A motorised brush head hangs from a small rail carriage and is moved sideways by a lead screw. The part wanted here ties carriage, screw nut and head together. From the carriage's middle, its front has M6 threads 17.5 mm to each side, up and down. The nut's block lies flush with it, with M5 threads 33 and 55 mm above the middle. The head's horizontal motor plate has its underside 63 mm above the middle. It is held by two M6 screws from above, 18 mm left and 48 mm right, 6 mm in front of the carriage's face. The head weighs 80 N, centred 50 mm in front of that face, and its bristles push with up to 40 N. A housing below the motor plate leaves 18 mm in front of the carriage. 40 a year.

All the joints lie in two planes, so one flat plate is enough: 90 mm wide, 91 mm high and 12 mm thick. Its top edge carries the motor plate, and the two M6 threads sit in the middle of that edge, each 12 mm from an end.

Thickness is a balance. The threads want as much metal as possible, but only 18 mm is free. At 12 mm, a gap of 6 mm remains, which an M6 screw head would fill. So all six heads on the front are counterbored.

The head's weight tips over the front edge and pulls on the top screws with 80 x 38 / 6 / 2, about 250 N each. Threads 18 mm deep hold that easily in aluminium, which also keeps the moving mass low. The plate is milled in two set-ups, the top threads are tapped in a jig, and it is anodised.

CAD program (CadQuery, mm):

```python
"""Head plate. x = 0 is its own middle, 15 mm to the right of the carriage's; y = 0 is its front, and the carriage's face lies at y = 12; z = 0 is level with the carriage's middle."""

import cadquery as cq

SIDES = (-1, 1)
PITCH = {3: 0.5, 4: 0.7, 5: 0.8, 6: 1, 8: 1.25, 10: 1.5, 12: 1.75, 16: 2}
CLEAR = {3: 3.4, 4: 4.5, 5: 5.5, 6: 6.6, 8: 9, 10: 11}
COUNTERBORE = {5: 10, 6: 11, 8: 14}
MID_PLATE = 12
CARRIAGE_HOLES = 17.5
HEAD_X = 77
MOTOR_PLATE_Z = 1181
BEAM_Z = (1090, 1178)
TRAVERSE_Z = 1118
CARRIAGE_X = 62
HEAD_PLATE_W = 90
HEAD_PLATE_SCREWS = 33
LEAD_Z = 1162
NUT_BLOCK_SCREWS = 11


def both(half):
    return (-half, half)


def square(half):
    return [(sx * half, sy * half) for sx in SIDES for sy in SIDES]


def tapped(d, depth):
    """Cutter for a blind thread down from z = 0, with the tap drill three pitches deeper."""
    pitch = PITCH[d]
    core = round(d - pitch + 0.01, 1) / 2
    drill = depth + 3 * pitch
    return (
        cq.Workplane("XZ")
        .polyline([(0, 0), (d / 2, 0), (d / 2, -depth), (core, -depth), (core, -drill), (0, -drill - 0.6 * core)])
        .close()
        .revolve(360, (0, 0), (0, 1))
    )


top = MOTOR_PLATE_Z - TRAVERSE_Z
bottom = BEAM_Z[0] - TRAVERSE_Z
front = cq.Workplane("XZ")

plate = (
    cq.Workplane("XY", origin=(0, 0, bottom))
    .box(HEAD_PLATE_W, MID_PLATE, top - bottom, centered=(True, False, False))
    .copyWorkplane(front)
    .pushPoints([(CARRIAGE_X - HEAD_X + x, z) for x, z in square(CARRIAGE_HOLES)])
    .cboreHole(CLEAR[6], COUNTERBORE[6], 6 + 0.5)
    .copyWorkplane(front)
    .pushPoints([(CARRIAGE_X - HEAD_X, LEAD_Z - TRAVERSE_Z + z) for z in both(NUT_BLOCK_SCREWS)])
    .cboreHole(CLEAR[5], COUNTERBORE[5], 5 + 0.5)
)
for x in both(HEAD_PLATE_SCREWS):
    plate = plate.cut(tapped(6, 18).translate((x, MID_PLATE / 2, top)))

result = plate
```
